When a charging cable is carried in the boot of a car, dirt and water must stay out of its connector. We want a cover that one pulls off and pushes on by hand and can't lose. Quantity: 30,000 a year.

The connector's nose is round with one flat. From its front rim rearward it grows from 59.4 to 60.2 mm across over 36 mm, and the flat lies 22.7 to 23.1 mm from the axis. At 36 mm a flange 64.8 mm across begins; on the flat's side the flange and the handle behind it stand only 27 mm from the axis. Four windows in the nose's wall reach up to 17 mm behind the rim and need covering too.

A 4 mm cord ties the cover to the handle. It leaves the handle 67 mm behind the rim, on the side opposite the flat, and has a knot at each end.

The cover is used with cold or gloved hands, from -30 to 50 °C.

Friction has to hold this cap, so it must stretch a little: I mould it in TPE, with a 2.5 mm end and walls of about the same.

It is 36.5 mm deep inside and reaches the nose's flange. Most of the bore clears the nose by about 0.1 mm. Two beads do the gripping, each about 0.4 mm tighter than the nose all round. That stretches the cap by 0.4 / 29.5, or 1.4%. Stripping off the mould's core takes 0.55 / 29.5, or 1.9%, which TPE allows. They sit about 20 and 26 mm behind the rim, so the windows lie on their closed side. The bore follows the flat as well.

A tab 22 mm wide stands 7.5 mm out from the flat side at the open edge, where a gloved thumb can push it off.

Opposite, a strap 2.5 mm thick is moulded on. Its eye, 12 mm across with a 4 mm hole, lies 40 mm past the open edge and takes the knotted cord. The strap's root reaches into the cap's wall, to 31.9 mm from the axis. If the underside ran straight on from there, it would catch the flange's edge, at 32.4 mm, by 0.5 mm and lift the cap's edge. So past the open edge it lies 1 mm further out, at 32.9 mm, and clears the flange by 0.5 mm, which leaves room for the moulding's tolerance.

The model, in CadQuery:

```python
"""Cap. z = 0 is the outside of its closed end, and the flat faces +y.

Pushed home, with the open edge on the flange, it has the nose's rim at z = 3.
"""

import math

import cadquery as cq

LANYARD_D = 4
WELL_R = 25.9
WELL_FLAT = 18.9
SHROUD = 4
CAP_L, CAP_WALL, STRAP_L, STRAP_T, STRAP_EYE, STRAP_RIDGES = 39, 2.5, 40, 2.5, 12, (12, 31)
CAP_ROOM = SHROUD + 0.3
CAP_R = WELL_R + CAP_ROOM + CAP_WALL


def level(z):
    return cq.Workplane("XY", origin=(0, 0, z))


def dee(grow, z):
    """The outline of the hollow inside the nose, with its flat, grown all round."""
    r = 5 + grow
    cy = WELL_FLAT - 5
    cx = math.sqrt((WELL_R - 5) ** 2 - cy**2)
    a = math.atan2(cy, cx)
    m = (a + math.pi / 2) / 2
    tx, ty = cx + r * math.cos(a), cy + r * math.sin(a)
    mx, my = cx + r * math.cos(m), cy + r * math.sin(m)
    return (
        level(z)
        .moveTo(-cx, cy + r)
        .lineTo(cx, cy + r)
        .threePointArc((mx, my), (tx, ty))
        .threePointArc((0, -WELL_R - grow), (-tx, ty))
        .threePointArc((-mx, my), (-cx, cy + r))
        .close()
    )


cap = dee(CAP_ROOM + CAP_WALL, CAP_L).extrude(-CAP_L, taper=0.7)
cap = cap.faces("<Z").edges().fillet(3)

# pull tab
tab = level(CAP_L).center(0, WELL_FLAT + CAP_ROOM + 1).ellipse(11, 9).extrude(-CAP_WALL)

# the tether is a moulded strap and a knotted cord
strap_plane = cq.Workplane("XZ", origin=(0, -0.2 - CAP_R, 0))  # clears the nose's flange
strap = (
    strap_plane.polyline([
        (-5, CAP_L - 9), (5, CAP_L - 9), (5, CAP_L + 14), (4, CAP_L + 18), (4, CAP_L + STRAP_L), (-4, CAP_L + STRAP_L),
        (-4, CAP_L + 18), (-5, CAP_L + 14),
    ])
    .close()
    .extrude(STRAP_T)
)
eye = strap_plane.center(0, CAP_L + STRAP_L).circle(STRAP_EYE / 2).extrude(STRAP_T)
cord_hole = strap_plane.center(0, CAP_L + STRAP_L).circle(LANYARD_D / 2).extrude(STRAP_T)
root = strap_plane.center(0, CAP_L - 4.5).rect(10, 9).extrude(-1)  # reaches into the cap's wall
strap = strap.union(root).union(eye).cut(cord_hole)

ridges = (
    cq.Workplane("YZ")
    .pushPoints([(-0.2 - CAP_R - STRAP_T, CAP_L + z) for z in STRAP_RIDGES])
    .circle(0.8)
    .extrude(7.6 / 2, both=True)
)

# two beads grip the nose
beads = ((CAP_WALL, 0.4), (21, 0.15), (23, 0.7), (25, 0.1), (27, 0.08), (29, 0.6), (31, 0.05), (CAP_L, 0))
room = cq.Solid.makeLoft([dee(CAP_ROOM - bead, z).val() for z, bead in beads], True)

result = cap.union(tab).union(strap).union(ridges).cut(cq.Workplane(obj=room))
```
